- Holds the pilot valve's sleeve inside a pump housing and connects it to air passages on both faces of a bolted joint.
- Datum: its gasket face toward the housing, at the joint's centre; x across, z up.
- Joint area 80 x 102 mm, 12 mm corners; four 5/16 inch screws at (±27.5, ±38).
- Housing cavity in front: 61 x 29 mm, 44 mm deep, at exhaust pressure.
- Sleeve: 15.94 mm across, axis along x, 30.3 mm in front of the datum. A flange and a circlip hold it over a 36 mm length. Port rows at x = 0 (supply), ±6.5 (signal) and ±13 (exhaust), with O-rings between them.
- Supply passes on to the housing at (0, ±32), 11 mm across; signals at (13.5, 30) and (−13.5, −30).
- Behind: a gasketed cap feeds air through an hourglass opening, 5 mm wide at the centre and 12 mm at z = ±35.
- 8.6 bar.
- 4,000 a year.

The passages decide the process. Channels cast into the back face need no machining, and the cap's gasket closes the signal ones, so I choose a die casting in A380.

The plate is 10 mm thick. A channel 5 mm wide and 7 mm deep down its middle spreads the supply air, and two others carry the signals out to their holes. The signal drillings lean outward by 9.5°, which leaves wide gasket lands beside the supply. The exhausts simply open into the cavity.

The sleeve's nose is 24 mm thick round a 16 mm bore. Slides from both ends thin its neck to a web of about 7.5 mm, just enough round the 4 mm drillings.

The bore is reamed after the ports are drilled. Shallow relief grooves at each port row, with 30° ramps, keep the drilled edges away from the sleeve's O-rings as they slide past, and both ends have lead-ins.

CAD program (FreeCAD, mm):

```python
"""Pilot body. The origin lies 70.3 mm in front of the gasket face toward the housing; x across, y to the back, z up."""

import math
import FreeCAD as App
import Part
from FreeCAD import Vector


def grid(u, v):
    return [(i * u, j * v) for i in (-1, 1) for j in (-1, 1)]


CLEAR_5_16 = 8.8
DRAFT = 1
DIE_STOCK = 0.5
CORE_DRAFT = 2
CORE_SLOPE = math.tan(math.radians(CORE_DRAFT))
REAR_Y = 69
REAR_W = 80
REAR_H = 102
REAR_R = 12
REAR_HOLES = grid(27.5, 38)
GASKET_GAP = 1.3
PORT_PITCH = 16
AIR_D = 11
SUPPLY = [(0, s * 2 * PORT_PITCH) for s in (1, -1)]
SIGNAL = [(s * 13.5, s * 30) for s in (1, -1)]
CHANNEL_W = 5
RELIEF, ENTRY, RAMP = 0.4, 0.5, 30  # ramps let the sleeve's O-rings into the bore and past its ports
PILOT_Y, PILOT_X, PILOT_R, PILOT_T, PILOT_BORE, PILOT_PITCH = 40, 18, 12, 10, 16, 6.5
PILOT_POCKET, PILOT_WEB = 7, 7.5
PILOT_FACE = REAR_Y + GASKET_GAP
PILOT_BACK = PILOT_FACE + PILOT_T
LINER_PORTS = [k * PILOT_PITCH for k in range(-2, 3)]  # exhaust, signal, supply, signal, exhaust
RELIEF_W, PILOT_PORT, PORT_END = 2.5, 4, PILOT_BORE / 2 + 0.6  # only the drills' points break into the reliefs
PORT_SLANT = 9.5  # the signal ports lean outward, which leaves the gasket wide lands beside the supply

FROM_BACK = App.Rotation(Vector(1, 0, 0), 90)  # (u, v, depth) to (x, z, -y)
FROM_SIDE = App.Rotation(Vector(1, 1, 1), 120)  # (u, v, depth) to (y, z, x)


def neighbours(corners):
    """Each corner between the one before and the one after it."""
    corners = list(corners)
    return zip(corners[-1:] + corners[:-1], corners, corners[1:] + corners[:1])


def outline(*corners):
    """A wire of the polygon through corners (u, v) or (u, v, radius)."""
    stations = []
    for before, corner, after in neighbours(corners):
        p = Vector(*corner[:2])
        if len(corner) == 2:
            stations.append((p, None, p))
            continue
        radius = corner[2]
        a = (Vector(*before[:2]) - p).normalize()
        b = (Vector(*after[:2]) - p).normalize()
        half = a.getAngle(b) / 2
        reach = radius / math.tan(half)
        middle = p + (a + b).normalize() * (radius / math.sin(half) - radius)
        stations.append((p + a * reach, middle, p + b * reach))
    edges = []
    for i, (start, middle, end) in enumerate(stations):
        edges.append(Part.LineSegment(stations[i - 1][2], start).toShape())
        if middle is not None:
            edges.append(Part.Arc(start, middle, end).toShape())
    return Part.Wire(edges)


def drawn_in(distance, corners):
    """The corners (u, v, radius) of the outline that lies that distance inside."""
    area = sum(p[0] * b[1] - b[0] * p[1] for _, p, b in neighbours(corners))
    shift = math.copysign(distance, area)
    moved = []
    for before, (u, v, radius), after in neighbours(corners):
        p = Vector(u, v, 0)
        a = (p - Vector(*before[:2])).normalize()
        b = (Vector(*after[:2]) - p).normalize()
        turn = a.cross(b).z
        p = p + (b - a) * (shift / turn)
        moved.append((p.x, p.y, radius - math.copysign(1, turn) * shift))
    return moved


def slot(a, b, radius):
    """A wire round two places (u, v)."""
    a, b = Vector(*a), Vector(*b)
    along = (b - a).normalize() * radius
    across = Vector(-along.y, along.x, 0)
    return Part.Wire([
        Part.Arc(a + across, a - along, a - across).toShape(),
        Part.LineSegment(a - across, b - across).toShape(),
        Part.Arc(b - across, b + along, b + across).toShape(),
        Part.LineSegment(b + across, a + across).toShape(),
    ])


def drafted(start, end, depth):
    """A solid that narrows from one wire to the other over the depth."""
    return Part.makeLoft([start, end.translated(Vector(0, 0, depth))], True, True)


def span(u0, u1, v0, v1, *radius):
    return [(u0, v0, *radius), (u1, v0, *radius), (u1, v1, *radius), (u0, v1, *radius)]


def turned(*profile):
    """A solid of revolution about y through corners (r, along)."""
    face = Part.Face(Part.makePolygon([Vector(r, along, 0) for r, along in (*profile, profile[0])]))
    return face.revolve(Vector(0, 0, 0), Vector(0, 1, 0), 360)


def core(start, end, depth):
    """A die's core in the back between two wires, with a rounded floor."""
    blank = drafted(start, end, depth)
    floor = max(blank.Faces, key=lambda f: f.CenterOfMass.z)
    solid = blank.makeFillet(1, floor.Edges)
    solid.Placement = App.Placement(Vector(0, PILOT_BACK + DIE_STOCK, 0), FROM_BACK)
    return solid


def pocket(depth, *corners):
    """A die's core of that outline (x, z) in the back, with a rounded floor."""
    depth += DIE_STOCK
    return core(outline(*corners), outline(*drawn_in(depth * CORE_SLOPE, corners)), depth)


def channel(a, b, depth):
    """A cored air channel between two places (x, z) of the back."""
    depth += DIE_STOCK
    return core(slot(a, b, CHANNEL_W / 2), slot(a, b, CHANNEL_W / 2 - depth * CORE_SLOPE), depth)


PILOT_CHANNELS = [((math.copysign(PILOT_PITCH + (PILOT_BACK - PILOT_POCKET / 2 - PILOT_Y - PORT_END) * math.tan(math.radians(PORT_SLANT)), x), 0), (x, z)) for x, z in SIGNAL]


def pilot_casting():
    slope = math.tan(math.radians(DRAFT))
    inset = DIE_STOCK * slope
    w, h = REAR_W / 2 - inset, REAR_H / 2 - inset
    corners = span(-w, w, -h, h, REAR_R - inset)
    plate = drafted(outline(*corners), outline(*drawn_in(PILOT_T * slope, corners)), PILOT_T)
    plate.Placement = App.Placement(Vector(0, PILOT_BACK, 0), FROM_BACK)
    # the nose reaches into the housing's cavity; its root is rounded, then machined to width
    r, root = PILOT_R, PILOT_FACE - DIE_STOCK
    side = r - 0.8 * DIE_STOCK / (PILOT_FACE - PILOT_Y + r)
    nose = Part.Face(outline(
        (PILOT_FACE, -r - 2), (root, -r - 2), (root, -side, 1),
        (PILOT_Y - r, 0.8 - r, r - 1), (PILOT_Y - r, r - 0.8, r - 1),
        (root, side, 1), (root, r + 2), (PILOT_FACE, r + 2),
    )).extrude(Vector(0, 0, 2 * PILOT_X))
    nose.Placement = App.Placement(Vector(-PILOT_X, 0, 0), FROM_SIDE)
    nose = nose.common(Part.makeBox(2 * PILOT_X + 2, 200, 2 * r, Vector(-PILOT_X - 1, -100, -r)))
    return plate.fuse(nose)


def pilot_cores():
    """The supply and signal channels, and pockets beside the gasket's lands, all in the back."""
    side = pocket(PILOT_POCKET, (-36, 30, 2), (-19, 30, 6), (-19, 47.5, 2), (20, 47.5, 2), (20, 36.5, 2), (10, 36.5, 2), (9.5, 41.5, 2), (-10.5, 41.5, 2), (-8, 7, 2), (-19, 7, 6), (-20.5, -30, 2), (-36, -30, 2))
    r, depth = (7 - DIE_STOCK) / 2, PILOT_POCKET + 0.2
    spot = turned((0, DIE_STOCK - 0.3), (r, DIE_STOCK - 0.3), (r - depth * CORE_SLOPE, -depth), (0, -depth))
    spots = [spot.translated(Vector(x, PILOT_BACK, z)) for (x, z), _ in PILOT_CHANNELS]  # the slanted drills start on these
    return [side, side.rotated(Vector(0, 0, 0), Vector(0, 1, 0), 180), *(channel(a, b, PILOT_POCKET) for a, b in (SUPPLY, *PILOT_CHANNELS)), *spots]


def pilot_notches():
    """They thin the nose to a web round its drillings, from both sides."""
    corners = span(PILOT_Y + PILOT_R, PILOT_FACE - 1.5, PILOT_WEB / 2, PILOT_R + 4, 2)
    depth = PILOT_X + 2
    notch = drafted(outline(*corners), outline(*drawn_in(depth * math.tan(math.radians(DRAFT)), corners)), depth)
    pair = notch.fuse(notch.mirror(Vector(0, 0, 0), Vector(0, 1, 0)))
    notches = pair.fuse(pair.mirror(Vector(0, 0, depth), Vector(0, 0, 1)))
    notches.Placement = App.Placement(Vector(-depth, 0, 0), FROM_SIDE)
    return notches


def pilot_bore():
    """The sleeve's bore, with its lead-ins and shallow grooves with ramps."""
    r, slope = PILOT_BORE / 2, math.tan(math.radians(RAMP))
    entry, run = ENTRY / slope, RELIEF / slope
    points = [(-PILOT_X, 0), (-PILOT_X, r + ENTRY), (entry - PILOT_X, r)]
    for x in LINER_PORTS:
        points += [
            (x - RELIEF_W / 2 - run, r),
            (x - RELIEF_W / 2, r + RELIEF),
            (x + RELIEF_W / 2, r + RELIEF),
            (x + RELIEF_W / 2 + run, r),
        ]
    points += [(PILOT_X - entry, r), (PILOT_X, r + ENTRY), (PILOT_X, 0)]
    face = Part.Face(Part.makePolygon([Vector(x, PILOT_Y + y, 0) for x, y in points + points[:1]]))
    return face.revolve(Vector(0, PILOT_Y, 0), Vector(1, 0, 0), 360)


def pilot_ports():
    """The five drillings to the sleeve."""
    for x, slant in zip(LINER_PORTS, (180, PORT_SLANT, 0, -PORT_SLANT, 180)):
        if slant == 180:
            end, depth = -PORT_END, PILOT_R - PORT_END
        else:
            end, depth = PORT_END, (PILOT_BACK - PILOT_Y - PORT_END) / math.cos(math.radians(slant))
        drill = turned((0, -0.3 * PILOT_PORT), (PILOT_PORT / 2, 0), (PILOT_PORT / 2, depth), (0, depth))
        yield drill.rotated(Vector(0, 0, 0), Vector(0, 0, 1), slant).translated(Vector(x, PILOT_Y + end, 0))


body = pilot_casting().removeSplitter()
for tool in (*pilot_cores(), pilot_notches(), pilot_bore(), *pilot_ports()):
    body = body.cut(tool)
for d, places in ((AIR_D, SUPPLY), (PILOT_PORT, SIGNAL), (CLEAR_5_16, REAR_HOLES)):
    for x, z in places:
        body = body.cut(Part.makeCylinder(d / 2, PILOT_T, Vector(x, PILOT_BACK, z), Vector(0, -1, 0)))

result = body.removeSplitter()
Part.show(result)
```
